- Insulating cover and frame of a rotary-handle base that replaces a circuit breaker's front cover. 30,000 a year, dry cabinet, UL 94 V-0.
- Datum: floors of the breaker's 9 mm screw pockets at (±65.5, 8.5) and (0, 63). Screws 30 mm long must bite 10 mm. Breaker front 140 mm wide.
- Driving head at (12.5, 0): journal 39.6 mm, tapering 1° downward, 16 mm long, under a 47 mm flange at z 74. Runs greased.
- Its stop lug, 10 mm wide, 32 mm radius, z 53.5 to 56, stops at bearings 255° and 115° with 30 N m. A drive pin's 7 mm head turns with it at 17 mm radius, up to z 57.2.
- M8 shoulder screws seat at (48, 0), z 49.3, for the fork, and (−45, 0), z 24.8, for the strip.
- The fork and its rollers sweep x −23 to 57.5, y ±44.6, below z 49, but left of x −14 only y ±33; only rivet heads, between x −9 and 38, reach z 50.2. The strip sweeps x −56 to 33, y −21 to 42, below z 24.5.
- Button at (−20, −42.4): cap 7.5 × 8.7 mm, 2.5 mm thick, face at z 66, 4 mm stroke; stem 3.8 × 2.8 mm with barbs hooking at z 32; spring 6.8 mm across, foot at z 34.

The housing must insulate, hold two pivots and a bearing in line, and stop a 30 N m hand. I injection mould it in V-0 polyamide 6 with 30% glass. The box walls are about 2.5 mm, with draft on the deep faces. The blank panel on the front wall runs down to the flange with the wall's own draft: a lower edge at z 55.5 would stand 0.2 mm proud of the wall below it, an undercut that needs a slide.

The levers' 44.6 mm sweep sets a box 97 mm deep outside. The head runs in a 40 mm bore that tapers with its journal, leaving 0.4 mm on diameter, with six grease grooves.

At the stops, 30 N m on a 28 mm radius is about 1,060 N. Each 8 mm post therefore has a pair of 1.8 mm struts running to the side wall, 15° off the push at the 255° stop and 25° off at the 115° stop, where about 450 N goes sideways into the post's cross rib. Their stress is to be proved on samples.

Pivot bosses are 16 mm round 10 mm holes for heat-set M8 brass inserts. Screw bosses, 8.5 mm across, stand on the pocket floors, so screw pull is plain compression. Screw seats at z 20 leave 10 mm of bite. A ledge ends the button's stroke, and a channel guides its stem.

The part in CadQuery (millimetres):

```python
"""Housing."""

from math import cos, radians, sin, sqrt, tan
import cadquery as cq

DRAFT, ROOM_DRAFT, WALL, RIB, SKIRT = 0.6, 1, 2.5, 1.5, 2
WIDTH, FRONT_Y, FLANGE_Y, SHELF_Y, SCALLOP_R = 140, -51, 55, 71.5, 6.5
SHELF_Z, FLANGE_Z, STEP_Z, FACE_Z = 13, 20, 23.5, 67
BOX_W, BOX_D, BOX_R, EDGE_R, ROOM_R = 122, 97, 1.5, 0.5, 1
APRON = [(62, 3), (58.5, 10), (17.5, 10), (17, 13)]  # lower edge of the front skirt, (x, z), which closes on the breaker's stepped front
SIDE_SKIRT, SIDE_ROOT, SKIRT_RAKE = 1.2, 2.4, 4
MOUNT_X, MOUNT_Y, REAR_MOUNT_Y, HEAD_ROOM = 65.5, 8.5, 63, 4.5
MOUNTS = [(-MOUNT_X, MOUNT_Y, FLANGE_Z), (MOUNT_X, MOUNT_Y, FLANGE_Z), (0, REAR_MOUNT_Y, SHELF_Z)]
MOUNT_BOSS, MOUNT_BORE, MOUNT_LAND = 8.5, 4.6, 3.1  # the land only keeps the screw captive
AXIS = cq.Vector(12.5, 0)
COLLAR_D, COLLAR_Z, BORE_D = 45, 74, 40
GREASE_GROOVES, GREASE_D, GREASE_DEEP = 6, 3, 0.6  # filled with lithium grease for plastics, so that a trip drives the shaft back
OFF, THROW = 240, 120  # pointer's bearing at OFF; clockwise to ON
RESET, OVERRUN = 15, 5  # the stops lie so far past OFF and ON
MARK_DEEP, DOT_R, DOT_D, SYMBOL_X, SYMBOL_Y, SYMBOL, OVAL_W, STROKE = 0.3, 38.5, 3.4, -8, 41, 8, 6.6, 1.1
SEAM_X, SEAM_Y, SEAM_W, SEAM_DEEP = -13, 19.5, 0.4, 0.15
LABEL_X, LABEL_Y, LABEL_W, LABEL_L = -45.5, -22.3, 25, 50
CORNER_AT, CORNER_D, CORNER_SINK, CORNER_DEEP, SPOT_X = (-55, -44.6), 3.4, 5, 8, -43
LOCK_AT, LOCK_D, LOCK_FLATS, LOCK_GROOVE, LOCK_DEEP = (-39.7, 26.5), 30, 25, 1.2, 2
PANEL_X, PANEL_TOP, PANEL_W, PANEL_PROUD = 50.5, 62.5, 15, 0.25
GATE_IN, GATE_OUT, GATE_H, GATE_RIM, GATE_START, GATE_BLOCK = 24.5, 34, 3, 2, 6, 8  # padlock gate
BAR_L, BAR_W, BAR_H, NICK_W, NICK_DEEP = 8, 3, 2.5, 3, 1
BUTTON_AT, WINDOW_W, WINDOW_L = (-20, -42.4), 8, 9.2
GUIDE_Z, GUIDE_FLOOR, GUIDE_WALL, CHANNEL_Z = 34, 2, 1.6, 18
POST, POST_CORE, POST_R, BOSS_D, RIB_Z, RIB_X = 8, 4, 28.2, 16, 57.5, 15  # stop posts, spindle bosses and ribs
STRUT, POST_STRUT_PITCH, BOSS_STRUT_PITCH = 1.8, 5, 10  # ribs that carry the handle's torque from the stop posts and the fork's boss
CAST_DRAFT = 1
JOURNAL_L = 16
SEAT_L = 18
BUTTON_SUNK = 1
CAP_H = 2.5
SLIDE_PLAY = 0.2
STROKE_L = 4
PUSH_W = 3.8
PUSH_T = 2.8
BARB = 0.6
BARB_T = 1.2
SHEET = 2.5
PLAY = 0.3
END_PLAY = 0.5
CRANK_R = 17
STOP_LUG_W = 10
FORK_AT = cq.Vector(48, 0)
STRIP_AT = cq.Vector(-45, 0)
PIN_COLLAR_T = 4
PIN_HEAD = 7
FORK_GAP = 15
COLLAR_GAP = 0.5
INSERT_D = 10
CEILING = FACE_Z - WALL
CRANK_Z = COLLAR_Z - SEAT_L - SHEET
TUBE_Z = CRANK_Z + SHEET + END_PLAY
REBATE_Z = COLLAR_Z - JOURNAL_L
DRIVE_Z = CRANK_Z - PIN_COLLAR_T - COLLAR_GAP - SHEET
TOGGLE_Z = DRIVE_Z - FORK_GAP - SHEET
STRIP_Z = TOGGLE_Z - COLLAR_GAP - PIN_COLLAR_T - SHEET
FORK_JOURNAL, STRIP_JOURNAL = FORK_GAP + 2 * SHEET + PLAY, SHEET + PLAY
BUTTON_Z = FACE_Z - BUTTON_SUNK
LEDGE_Z = BUTTON_Z - CAP_H - STROKE_L
AHEAD = (True, False)
OUTWARD = (False, True)


def level(z, at=(0, 0), turn=0):
    return cq.Workplane(cq.Plane(cq.Vector(at) + cq.Vector(0, 0, z), polar(1, turn), (0, 0, 1)))


def polar(r, angle):
    return cq.Vector(r * cos(radians(angle)), r * sin(radians(angle)))


def lean(height, draft=DRAFT):
    return height * tan(radians(draft))


POST_OFFSET = STOP_LUG_W / 2 + POST / 2 - lean(CEILING - CRANK_Z - SHEET)
POSTS = [(AXIS + polar(POST_R, turn) + polar(POST_OFFSET, turn + side), turn) for turn, side in [(OFF + RESET, 90), (OFF - THROW - OVERRUN, -90)]]
SPINDLES = [(FORK_AT, TOGGLE_Z + FORK_JOURNAL), (STRIP_AT, STRIP_Z + STRIP_JOURNAL)]


def rounded(width, depth, radius):
    return cq.Sketch().rect(width, depth).vertices().fillet(radius)


def housing_outside():
    """The housing's outer form, not yet hollowed."""
    body = level(0, (0, FRONT_Y)).rect(WIDTH, SHELF_Y - FRONT_Y, centered=AHEAD).extrude(STEP_Z, taper=DRAFT)
    for x in (-WIDTH / 2, WIDTH / 2):
        body = body.cut(level(0, (x, SHELF_Y)).circle(SCALLOP_R).extrude(STEP_Z, taper=-DRAFT))
    body = body.cut(
        level(STEP_Z, (0, FLANGE_Y)).rect(2 * WIDTH, BOX_D, centered=AHEAD).extrude(SHELF_Z - STEP_Z, taper=DRAFT)
    )
    # The front of the flange lies lower; the step curves round the side screws
    body = body.cut(
        level(FLANGE_Z, (0, MOUNT_Y + 2 * FRONT_Y))
        .rect(2 * WIDTH, -2 * FRONT_Y, centered=AHEAD)
        .extrude(STEP_Z, taper=-DRAFT)
    )
    for x in (-MOUNT_X - HEAD_ROOM, MOUNT_X + HEAD_ROOM):
        body = body.cut(
            level(FLANGE_Z, (x, MOUNT_Y)).slot2D(4 * HEAD_ROOM, 2 * HEAD_ROOM).extrude(STEP_Z, taper=-DRAFT)
        )
    body = body.union(
        level(FLANGE_Z)
        .placeSketch(rounded(BOX_W, BOX_D, BOX_R))
        .extrude(FACE_Z - FLANGE_Z, taper=DRAFT)
        .faces(">Z")
        .edges()
        .fillet(EDGE_R)
    )
    # The rear screw sits as high as the others, on a boss that a web ties to the step
    web_end = FLANGE_Y - REAR_MOUNT_Y - WALL / 2
    web_root = -sqrt((MOUNT_BOSS / 2) ** 2 - (SKIRT / 2) ** 2)
    return body.union(
        level(SHELF_Z, (0, REAR_MOUNT_Y))
        .moveTo(-SKIRT / 2, web_end)
        .lineTo(SKIRT / 2, web_end)
        .lineTo(SKIRT / 2, web_root)
        .threePointArc((0, MOUNT_BOSS / 2), (-SKIRT / 2, web_root))
        .close()
        .extrude(FLANGE_Z - SHELF_Z, taper=DRAFT)
    )


def lock_outline(inset):
    flats = level(FACE_Z, LOCK_AT).rect(LOCK_FLATS - 2 * inset, LOCK_D).extrude(-LOCK_DEEP)
    return level(FACE_Z, LOCK_AT).circle(LOCK_D / 2 - inset).extrude(-LOCK_DEEP).intersect(flats)


def gate_arc(z, height, inner, outer, inset):
    """A piece of a ring whose ends lie inset from the dial's two end lines."""
    apex = cq.Vector(inset / sin(radians(THROW / 2)), 0)
    sector = (
        level(z, AXIS)
        .polyline([apex, apex + polar(2 * outer, -THROW / 2), apex + polar(2 * outer, THROW / 2)])
        .close()
        .extrude(height)
    )
    return level(z, AXIS).circle(outer).circle(inner).extrude(height).intersect(sector)


outside = housing_outside()
inner_w, inner_front = WIDTH - 2 * SIDE_SKIRT, WALL - BOX_D / 2 - lean(FLANGE_Z, ROOM_DRAFT)
housing = outside
# Rooms under the flange's three levels, under the front lip and in the box
for y0, y1, top in [
    (inner_front, FLANGE_Y - WALL, FLANGE_Z - WALL),
    (MOUNT_Y + HEAD_ROOM + WALL, FLANGE_Y - WALL, STEP_Z - WALL),
    (0, SHELF_Y + WALL, SHELF_Z - SKIRT),
    (FRONT_Y - WALL, inner_front - SKIRT, FLANGE_Z - WALL),
    (FRONT_Y - WALL, 0, APRON[0][1]),
]:
    housing = housing.cut(level(0, (0, y0)).rect(inner_w, y1 - y0, centered=AHEAD).extrude(top, taper=ROOM_DRAFT))
room = (
    level(0)
    .rect(BOX_W - BOX_D - 2 * inner_front, -2 * inner_front)
    .extrude(CEILING, taper=ROOM_DRAFT)
    .edges("not <Z")
    .fillet(ROOM_R)
)
housing = housing.cut(room)
# The side skirts thicken toward their roots
side, root = WIDTH / 2, STEP_Z - WALL
for s in (1, -1):
    skirt = (
        cq.Workplane("XZ")
        .polyline([
            (s * (side - SIDE_SKIRT), 0),
            (s * (side - EDGE_R), 0),
            (s * (side - EDGE_R), root),
            (s * (side - SIDE_ROOT), root),
        ])
        .close()
        .extrude(WIDTH, both=True)
    )
    housing = housing.union(skirt.intersect(outside))
housing = housing.cut(
    cq.Workplane("XZ").polyline(APRON + [(-x, z) for x, z in reversed(APRON)]).close().extrude(-FRONT_Y)
)
heel = SHELF_Y - SCALLOP_R
housing = housing.cut(
    cq.Workplane("YZ")
    .polyline([(heel - SKIRT_RAKE, 0), (SHELF_Y, 0), (SHELF_Y, SHELF_Z - SKIRT), (heel, SHELF_Z - SKIRT)])
    .close()
    .extrude(WIDTH, both=True)
)

# Collar and bearing of the driving head
for start, end in [(FACE_Z, COLLAR_Z), (CEILING, TUBE_Z)]:
    housing = housing.union(level(start, AXIS).circle(COLLAR_D / 2).extrude(end - start, taper=DRAFT))
# Stop posts, spindle bosses and their ribs
for post, turn in POSTS:
    housing = housing.union(
        level(CEILING, post, turn).placeSketch(rounded(POST, POST, ROOM_R)).extrude(CRANK_Z - CEILING, taper=DRAFT)
    )
    housing = housing.union(
        level(CEILING, post).rect(RIB, BOX_D - WALL - 2 * abs(post.y)).extrude(RIB_Z - CEILING, taper=DRAFT)
    )
    # A pair of struts runs through the post: low where the crank's lug passes, as deep as the post behind it
    for start, foot in [(AXIS.x - RIB_X, RIB_Z), (post.x, CRANK_Z)]:
        housing = housing.union(
            level(CEILING, (start, post.y))
            .pushPoints([(0, -POST_STRUT_PITCH / 2), (0, POST_STRUT_PITCH / 2)])
            .rect(BOX_W / 2 - SKIRT - start, STRUT, centered=OUTWARD)
            .extrude(foot - CEILING, taper=DRAFT)
        )
    housing = housing.cut(level(CRANK_Z, post).circle(POST_CORE / 2).extrude(CEILING - CRANK_Z, taper=DRAFT))
# From the bearing, a rib runs through the strip's boss and a pair of struts through the fork's
housing = housing.union(
    level(CEILING, AXIS, 180)
    .rect(BOX_W / 2 - SKIRT + AXIS.x, RIB, centered=OUTWARD)
    .extrude(RIB_Z - CEILING, taper=DRAFT)
)
housing = housing.union(
    level(CEILING, AXIS)
    .pushPoints([(0, -BOSS_STRUT_PITCH / 2), (0, BOSS_STRUT_PITCH / 2)])
    .rect(BOX_W / 2 - SKIRT - AXIS.x, STRUT, centered=OUTWARD)
    .extrude(RIB_Z - CEILING, taper=DRAFT)
)
housing = housing.union(
    level(RIB_Z, STRIP_AT, 180)
    .rect(BOX_W / 2 - SKIRT + STRIP_AT.x, RIB - 2 * lean(CEILING - RIB_Z), centered=OUTWARD)
    .extrude(STRIP_Z + STRIP_JOURNAL + WALL - RIB_Z, taper=DRAFT)
)
for x, thick, foot in [(AXIS.x - RIB_X, RIB, RIB_Z), (AXIS.x + RIB_X, RIB, RIB_Z), (FORK_AT.x, STRUT, TOGGLE_Z + FORK_JOURNAL + END_PLAY)]:
    housing = housing.union(level(CEILING, (x, 0)).rect(thick, BOX_D - 2 * SKIRT).extrude(foot - CEILING, taper=DRAFT))
for at, foot in SPINDLES:
    housing = housing.union(level(foot, at).circle(BOSS_D / 2).extrude(CEILING - foot, taper=-DRAFT))
    housing = housing.cut(level(foot, at).circle(INSERT_D / 2).extrude(CEILING - foot, taper=DRAFT))
housing = housing.cut(level(COLLAR_Z, AXIS).circle(BORE_D / 2).extrude(TUBE_Z - COLLAR_Z, taper=CAST_DRAFT))
# Grease grooves in the bore, and a rebate in its foot that clears the drive pin's head
housing = housing.cut(
    level(COLLAR_Z, AXIS)
    .polarArray((BORE_D - GREASE_D) / 2 + GREASE_DEEP, 0, 360, GREASE_GROOVES)
    .circle(GREASE_D / 2)
    .extrude(REBATE_Z + WALL - COLLAR_Z, taper=CAST_DRAFT)
)
housing = housing.cut(level(TUBE_Z, AXIS).circle(CRANK_R + PIN_HEAD / 2 + END_PLAY).extrude(REBATE_Z - TUBE_Z))

# Guide of the trip button: its window, a ledge that ends the stroke, and the spring's pocket
housing = housing.union(
    level(CEILING, BUTTON_AT)
    .center(0, -WINDOW_L / 2)
    .rect(WINDOW_W + 2 * GUIDE_WALL, WINDOW_L + GUIDE_WALL, centered=AHEAD)
    .extrude(GUIDE_Z - GUIDE_FLOOR - CEILING, taper=DRAFT)
)
for length, floor in [(WINDOW_L, LEDGE_Z), (WINDOW_W, GUIDE_Z)]:
    housing = housing.cut(level(FACE_Z, BUTTON_AT).rect(WINDOW_W, length).extrude(floor - FACE_Z, taper=DRAFT))
way_w, way_t = PUSH_W + 2 * SLIDE_PLAY, PUSH_T + 2 * SLIDE_PLAY
housing = housing.cut(level(GUIDE_Z, BUTTON_AT).rect(way_w, way_t).extrude(-GUIDE_FLOOR))
# A channel and a rib on the front wall guide the stem to near its tip; the barbs run in grooves
channel_l = GUIDE_Z - GUIDE_FLOOR - CHANNEL_Z
flare = lean(channel_l)
channel = (
    level(GUIDE_Z - GUIDE_FLOOR, BUTTON_AT)
    .center(0, -WINDOW_L / 2)
    .rect(way_w + 2 * (BARB + GUIDE_WALL), (WINDOW_L + way_t) / 2 + GUIDE_WALL, centered=AHEAD)
    .extrude(-channel_l, taper=DRAFT)
)
channel = channel.cut(
    level(CHANNEL_Z, BUTTON_AT)
    .center(0, way_t / 2 + flare - 2 * WINDOW_L)
    .rect(way_w + 2 * flare, 2 * WINDOW_L, centered=AHEAD)
    .extrude(channel_l, taper=DRAFT)
)
channel = channel.cut(
    level(CHANNEL_Z, BUTTON_AT)
    .rect(way_w + 2 * BARB + 2 * flare, BARB_T + 2 * SLIDE_PLAY + 2 * flare)
    .extrude(channel_l, taper=DRAFT)
)
housing = housing.union(channel)
housing = housing.union(
    level(GUIDE_Z - GUIDE_FLOOR, BUTTON_AT)
    .center(0, -WINDOW_L / 2)
    .rect(SKIRT, (WINDOW_L - way_t) / 2, centered=AHEAD)
    .extrude(-channel_l, taper=DRAFT)
)

# The mounting screws' bosses stand in the breaker's screw pockets, and key the base against the toggle's push
for x, y, z in MOUNTS:
    housing = housing.union(level(z - SKIRT, (x, y)).circle(MOUNT_BOSS / 2).extrude(SKIRT - z, taper=DRAFT))
    housing = housing.cut(level(0, (x, y)).circle(MOUNT_BORE / 2).extrude(FLANGE_Z - WALL, taper=DRAFT))
    housing = housing.cut(level(FLANGE_Z, (x, y)).circle(MOUNT_LAND / 2).extrude(-WALL))

# Padlock gate: a curved pad with a groove, a bar at the ON end and a nick between them
housing = housing.union(
    gate_arc(FACE_Z, GATE_H, GATE_IN, GATE_OUT, GATE_START).cut(
        gate_arc(FACE_Z, GATE_H, GATE_IN + GATE_RIM, GATE_OUT - GATE_RIM, GATE_START + GATE_BLOCK)
    )
)
housing = housing.cut(  # its end blocks are cored from below
    gate_arc(CEILING, GATE_RIM, GATE_IN + GATE_RIM, GATE_OUT - GATE_RIM, GATE_START + WALL).cut(
        gate_arc(CEILING, GATE_RIM, GATE_IN, GATE_OUT, GATE_START + GATE_BLOCK - GATE_RIM)
    )
)
bar_at = AXIS + polar((GATE_IN + GATE_OUT) / 2, -THROW / 2)
housing = housing.union(level(FACE_Z, bar_at, -THROW / 2).rect(BAR_L, BAR_W).extrude(BAR_H))
housing = housing.cut(level(FACE_Z, bar_at, -THROW / 2).center(0, -BAR_W).rect(BAR_L, SEAM_W).extrude(-SEAM_DEEP))
nick = level(FACE_Z - NICK_DEEP, bar_at, -THROW / 2).center(0, BAR_W / 2)
housing = housing.cut(
    nick.rect(NICK_W, GATE_START - BAR_W / 2 + EDGE_R, centered=AHEAD).extrude(NICK_DEEP + GATE_H)
)
housing = housing.cut(
    level(FACE_Z - NICK_DEEP, bar_at, -THROW / 2)
    .center(0, BAR_W / 2)
    .rect(BAR_L - NICK_DEEP, BAR_W / 2, centered=AHEAD)
    .extrude(NICK_DEEP)
)

# Knockout for a key lock, which is a kit of its own; a thin web holds the slug
housing = housing.cut(lock_outline(0).cut(lock_outline(LOCK_GROOVE)))
# Label field and the dial: dots at OFF, tripped and ON, an oval at OFF and a bar at ON
housing = housing.cut(level(FACE_Z, (LABEL_X, LABEL_Y)).rect(LABEL_W, LABEL_L).extrude(-MARK_DEEP))
for turn in (0, THROW / 2, THROW):
    housing = housing.cut(level(FACE_Z, AXIS + polar(DOT_R, OFF - turn)).circle(DOT_D / 2).extrude(-MARK_DEEP))
housing = housing.cut(level(FACE_Z, (SYMBOL_X, SYMBOL_Y)).rect(STROKE, SYMBOL).extrude(-MARK_DEEP))
housing = housing.cut(
    level(FACE_Z, (SYMBOL_X, -SYMBOL_Y))
    .ellipse(OVAL_W / 2, SYMBOL / 2)
    .ellipse(OVAL_W / 2 - STROKE, SYMBOL / 2 - STROKE)
    .extrude(-MARK_DEEP)
)
# Seams beside the dial
housing = housing.cut(
    level(FACE_Z, (SEAM_X, SEAM_Y))
    .rect(SEAM_W, SYMBOL_Y + SYMBOL / 2 + WALL - SEAM_Y, centered=AHEAD)
    .extrude(-SEAM_DEEP)
)
housing = housing.cut(level(FACE_Z, (SEAM_X, SEAM_Y)).rect(-SEAM_X, SEAM_W, centered=False).extrude(-SEAM_DEEP))
housing = housing.cut(
    level(FACE_Z, (SEAM_X, SYMBOL / 2 - SYMBOL_Y))
    .rect(SEAM_W, SYMBOL_Y - SYMBOL / 2 - SEAM_Y, centered=AHEAD)
    .extrude(-SEAM_DEEP)
)
# Round spot and countersunk corner hole in the label field
housing = housing.union(level(CEILING, CORNER_AT).circle(CORNER_D / 2 + RIB).extrude(-CORNER_DEEP, taper=DRAFT))
housing = housing.cut(
    level(FACE_Z - MARK_DEEP, (SPOT_X, CORNER_AT[1])).circle(CORNER_SINK / 2).extrude(-SEAM_DEEP)
)
housing = housing.copyWorkplane(level(FACE_Z - MARK_DEEP, CORNER_AT)).cskHole(CORNER_D, CORNER_SINK, 60, CORNER_DEEP)
# Blank panel on the front wall; this version interlocks at the door handle and has no latch here
# It runs down to the flange with the wall's draft, so that it needs no slide
housing = housing.union(
    level(FLANGE_Z, (PANEL_X, -BOX_D / 2 - PANEL_PROUD))
    .rect(PANEL_W, WALL, centered=AHEAD)
    .extrude(PANEL_TOP - FLANGE_Z, taper=DRAFT)
)

result = housing
```
